One side of our pool robot is heavy because its gearmotor lies there. Design a float that gives at least 4.5 N of net lift, centred at least 140 mm from the middle on that side. It stays under water at up to 5 m for hours.

Datum: floor under the robot's centre; x travel, y toward the heavy side, z up. The neighbours:
- Cover's inside: y 162 at z 200, 160 at z 255. Its half length is 166 at z 200, 137 at z 238 and 112 at z 260, with ends bowed about 18 and corners of about R36. Steps at z 192 and 221 open these corners to about R50, and over the next 30 mm of height they run back. Its ceiling over this side comes down to z 265.2.
- Tub's wall: inner face at y 163, up to z 173.
- Two ledges on that wall at x ±88, top z 158.5. Each carries a boss 8.4 mm across at y 153, up to z 171.
- Filter bag: out to y 138, up to z 198.5.
- Two screw heads at x ±49, y 128, 7 mm across, hanging down to z 262.

The cover goes on from above afterwards. Yearly need: 20,000.

Lift needs volume, and the free room is a curved pocket between bag and cover. Closed-cell foam moulded to that pocket fills it without a hollow shell that could leak.

The upper part runs from y 133 to the cover's inside, over x ±120 and z 200 to 264. Its inner face clears the screw heads by about 2.5 mm, and its underside passes 1.5 mm over the bag. Below z 200 a narrower foot goes down behind the bag, from y 141 to 162, which leaves 3 mm to the cloth.

The foot stands on the two ledges, and tapered holes 8.8 mm across drop over their bosses. That locates the float; the cover then holds it down, so it needs no fastener. The volume is about 0.58 litres. At 55 kg/m³ that gives 0.58 × 0.945 × 9.81 = 5.4 N, centred near y 149. The mould parts at the step at z 200. How much lift the foam loses at 5 m is to be tested.

The model, in CadQuery:

```python
"""Trim float. Origin on the floor under the robot's centre, z up; the heavy side lies toward -y here, against the brief's +y. The shell is the cover."""

import math
import cadquery as cq

WALL = 2.5
ROOT = 1.2
SEAM_Z = 173
BODY_Y = 165.5
KNEE_Z = 68
SHELL_WALL = 2.8
SHELL_LEVELS = [(SEAM_Z, 176.5, 13, 166, 28), (186, 174, 15, 165.6, 32), (198, 170, 18, 165.2, 36), (212, 162, 19, 164.8, 39), (226, 151.5, 19, 164.3, 40),
                (240, 139, 19, 163.8, 41), (252, 126.5, 18, 163.2, 42), (262, 113.5, 16, 162.2, 42), (269, 101, 14, 160.3, 41), (273, 89, 12, 157.5, 38), (275, 76, 10, 153, 34)]
GILLS = [(195, 222), (224, 256)]  # ledge, top
TONGUES = [(s * x, h) for s in (-1, 1) for x, h in ((60, 48), (88, 156))]
TONGUE_SCREW = 153
TONGUE_BOSS = 15
TRIM_X, TRIM_Y, TRIM_FOOT_Y, TRIM_STEP, TRIM_TOP = 120, 133, 141, 200, 264


def slope(height, draft):
    return abs(height) * math.tan(math.radians(draft))


def stack(w, h, r, y, *levels):
    """A drafted body through levels (z, inset) of one rounded rectangle."""
    sections = [
        cq.Sketch().rect(w - 2 * inset, h - 2 * inset).vertices().fillet(r - inset).moved(cq.Location((0, y, z)))
        for z, inset in levels
    ]
    return cq.Workplane("XY").placeSketch(*sections).loft(ruled=True)


def peg(x, y, root, tip, d, draft):
    """A cored hole, d across at its tip."""
    return cq.Solid.makeCone(d / 2 + slope(tip - root, draft), d / 2, tip - root, cq.Vector(x, y, root))


def plan(z, a, bow, b, r):
    """A section of the shell: straight sides, bowed ends, round corners."""
    y = b - r
    big = (b * b + bow * bow) / (2 * bow)
    way = math.asin(y / (big - r))
    x = a - big + math.cos(way) * (big - r)
    half = (way + math.pi / 2) / 2
    start_x, start_y = x + r * math.cos(way), y + r * math.sin(way)
    mid_x, mid_y = x + r * math.cos(half), y + r * math.sin(half)
    section = cq.Workplane("XY", origin=(0, 0, z)).moveTo(start_x, -start_y)
    for s in (1, -1):
        section = (
            section.threePointArc((s * a, 0), (s * start_x, s * start_y))
            .threePointArc((s * mid_x, s * mid_y), (s * x, s * b))
            .lineTo(-s * x, s * b)
            .threePointArc((-s * mid_x, s * mid_y), (-s * start_x, s * start_y))
        )
    return section.close().val()


def shell_levels(wall):
    """The shell's levels, moved in by wall, square to the slope."""
    levels, last = [], len(SHELL_LEVELS) - 1
    for k, (z, a, bow, b, r) in enumerate(SHELL_LEVELS):
        below, above = SHELL_LEVELS[max(k - 1, 0)], SHELL_LEVELS[min(k + 1, last)]
        tilt = math.atan2(below[1] - above[1], above[0] - below[0])
        lift = math.sin(tilt) if 0 < k < last else k / last
        levels.append((z - wall * lift, a - wall * math.cos(tilt), bow, b - wall, r - wall))
    return levels


def level_at(levels, z):
    low, high = next((p, q) for p, q in zip(levels, levels[1:]) if p[0] <= z <= q[0])
    return [u + (v - u) * (z - low[0]) / (high[0] - low[0]) for u, v in zip(low, high)]


def gill(wall, ledge, top):
    """What a shingle-like step takes off the four shoulders."""
    sections = []
    for share in (0, 0.33, 0.67, 1):
        z, a, bow, b, r = level_at(shell_levels(wall), ledge - wall + share * (top - ledge))
        sections.append(plan(z, a + 1.2, bow, b + 1, r + 16 * (1 - share) ** 0.8))
    slab = cq.Workplane("XY", origin=(0, 0, ledge - wall)).rect(400, 360).extrude(top - ledge)
    return slab.cut(cq.Workplane(obj=cq.Solid.makeLoft(sections)))


def shell_form(wall):
    """The room that lies by wall inside the shell's outside."""
    form = cq.Workplane(obj=cq.Solid.makeLoft([plan(*level) for level in shell_levels(wall)]))
    for ledge, top in GILLS:
        form = form.cut(gill(wall, ledge, top))
    return form


room = shell_form(SHELL_WALL).translate((0, 0.2, 0))
uppers = [(x, h) for x, h in TONGUES if h > KNEE_Z]
foot = uppers[0][1] + WALL
foam = room.intersect(stack(2 * TRIM_X, 60, 4, -TRIM_Y - 30, (TRIM_STEP, 0), (TRIM_TOP, 1)))
# its foot stands behind the bag, on the two ledges and round their bosses
foam = foam.union(
    stack(2 * TRIM_X - 12, BODY_Y - 3.5 - TRIM_FOOT_Y, 4, -(BODY_Y - 3.5 + TRIM_FOOT_Y) / 2, (foot, 0.7), (TRIM_STEP, 0))
)
for x, h in uppers:
    foam = foam.cut(cq.Workplane(obj=peg(x, -TONGUE_SCREW, foot - 1, h + TONGUE_BOSS + 1, 8.8, 1)))
    foam = foam.cut(cq.Workplane(obj=peg(x, -TONGUE_SCREW, foot - 1, foot + ROOT, 8.8, 45)))

result = foam
```
